On the side of a conveyor a roller chain joins a gearmotor to the head shaft below it. A removable chain guard of about 2.2 kg hangs on a fixed plate behind the chain, and that plate is to be designed.

Datum: head shaft axis, mid-setting.
- Lower chain wheel with chain: 71 mm radius. The shaft can be set 25 mm either way horizontally, and its bearing's turning ring, 34 mm across, reaches to the plate.
- Upper wheel with chain: 47 mm radius, centred 252.8 above. Its 22 mm shaft is set from 15 below to 6 above that, and must rise 32 to lift the motor off its studs.
- The frame offers four M5 threads, 50 to each side, 50.5 above and below. Behind the plate it boxes in the lower shaft's bearing, but at one end it runs 38 mm past the guard's rim, and there its outer side is open, 93 mm high.
- The guard's outline is to follow this plate's, with a 2 mm band round its edge.
- Fingers must not reach the chain from behind, where the motor's case, 126 mm across, stands 9.5 mm off the plate, and the 60 mm boss round its shaft 3.5. The chain runs 20 mm before the plate.

The plate backs the chain wherever the two shafts may be set, and holds the guard. I take 3 mm S235, a flat laser blank: stiff enough on four screws, and thick enough to weld the band to its edge without warping much.

The outline wraps the two wheels. It has a round top, sides that widen downward at 8.3°, broad hips for the lower wheel's 25 mm of travel each way, and a flat foot. Overall it is about 412 mm high and 219 wide.

The head shaft's opening is a level slot 38 mm high with its end centres 25 either side of the axis, so the bearing's ring has 2 mm all round at every setting. With the shaft set fully away from the frame's open part, the bearing's housing no longer covers the slot's near end. Fingers then reach the chain through it, about 90 mm in: 68 along the plate and 23 through it. For an opening 38 wide and 93 high ISO 13857 asks 850, so the slot fails while that part is open. I ask the frame's designer for a 2 mm sheet, 93 x 55, welded between its upper and lower rails, flush with their outer edges. It closes the open part, and laps behind the plate by at least 6. The motor shaft's is an upright slot 28 mm wide, with end centres from 15 below to 32 above the nominal height. The gearmotor can thus be drawn out with the plate in place. At its lowest setting its case laps the slot by only 2 mm, and the chain is about 36 mm from the case's rim. For a slit of 9.5 mm ISO 13857 asks 80, so the plate alone wouldn't keep fingers off the chain. A frame of 2 mm sheet, 15 wide, is therefore welded round this slot on the motor's side. That leaves a slit of 7.5 mm, for which 20 mm is enough, and the chain lies 25 beyond the frame's face; the motor's boss still clears the frame by 1.5. A test finger must still confirm it. Four holes of 5.5 mm take the M5 screws.

The model, in CadQuery:

```python
"""Guard backplate."""

import math
import cadquery as cq

CLEAR = {4: 4.5, 5: 5.5, 6: 6.6, 8: 9, 10: 11, 12: 13.5}  # clearance holes
WALL = 3
THIN = 2
TAKE_UP = (-25, 25)  # the head shaft's level travel from mid-setting
RAIL_T = 8
GROOVE_SPAN = 76
GUIDE_H = 8
GUIDE_SPAN = GROOVE_SPAN + 1
RAIL_Z = GUIDE_SPAN / 2 + GUIDE_H + RAIL_T / 2  # from the shaft's axis
RING_D = 34
CENTRES = 252.8
MOTOR_LIFT = (-15, 6)  # its travel on the studs, which sets the drive chain
MOTOR_LIFT_OFF = 32  # the backplate's slot lets it rise off the studs
MOTOR_SHAFT_D = 22
GUARD_TOP_R, GUARD_TAPER = 72, 8.3
GUARD_HIP_Z, GUARD_HIP_R, GUARD_FOOT_Z, GUARD_FOOT_W, GUARD_FOOT_R = -35, 60, -91, 144, 30
BACK_SCREW_SPAN = 100
SLOT_FRAME_W = 15  # of the frame round the motor shaft's slot


def guard_half_width(z):
    """Of the guard's slanted sides, at a height over the head shaft."""
    return GUARD_TOP_R / math.cos(math.radians(GUARD_TAPER)) + (CENTRES - z) * math.tan(math.radians(GUARD_TAPER))


hip, apex = guard_half_width(GUARD_HIP_Z), CENTRES + GUARD_TOP_R / math.sin(math.radians(GUARD_TAPER))

plate = (
    cq.Workplane("YZ")
    .polyline([(-GUARD_FOOT_W / 2, GUARD_FOOT_Z), (GUARD_FOOT_W / 2, GUARD_FOOT_Z), (hip, GUARD_HIP_Z), (0, apex), (-hip, GUARD_HIP_Z)])
    .close()
    .offset2D(-THIN)
    .extrude(WALL)
    .edges("|X").edges(">Z").fillet(GUARD_TOP_R - THIN)
    .edges("|X").edges("<Z").fillet(GUARD_FOOT_R - THIN)
    .edges("|X").edges("<Y or >Y").fillet(GUARD_HIP_R - THIN)
)

shaft_slot = (
    cq.Workplane("YZ")
    .center(sum(TAKE_UP) / 2, 0)
    .slot2D(TAKE_UP[1] - TAKE_UP[0] + RING_D + 4, RING_D + 4)
    .extrude(WALL)
)
motor_slot = (  # the gear case covers it
    cq.Workplane("YZ")
    .center(0, CENTRES + (MOTOR_LIFT[0] + MOTOR_LIFT_OFF) / 2)
    .slot2D(MOTOR_LIFT_OFF - MOTOR_LIFT[0] + MOTOR_SHAFT_D + 6, MOTOR_SHAFT_D + 6, 90)
    .extrude(WALL + THIN)
)
motor_frame = (  # welded on the motor's side, to keep fingers out of the slit before the gear case
    cq.Workplane("YZ", origin=(WALL, 0, 0))
    .center(0, CENTRES + (MOTOR_LIFT[0] + MOTOR_LIFT_OFF) / 2)
    .slot2D(MOTOR_LIFT_OFF - MOTOR_LIFT[0] + MOTOR_SHAFT_D + 6 + 2 * SLOT_FRAME_W, MOTOR_SHAFT_D + 6 + 2 * SLOT_FRAME_W, 90)
    .extrude(THIN)
)
screw_holes = (
    cq.Workplane("YZ")
    .rarray(BACK_SCREW_SPAN, 2 * RAIL_Z, 2, 2)
    .circle(CLEAR[5] / 2)
    .extrude(WALL)
)

result = plate.union(motor_frame).cut(shaft_slot).cut(motor_slot).cut(screw_holes)
```
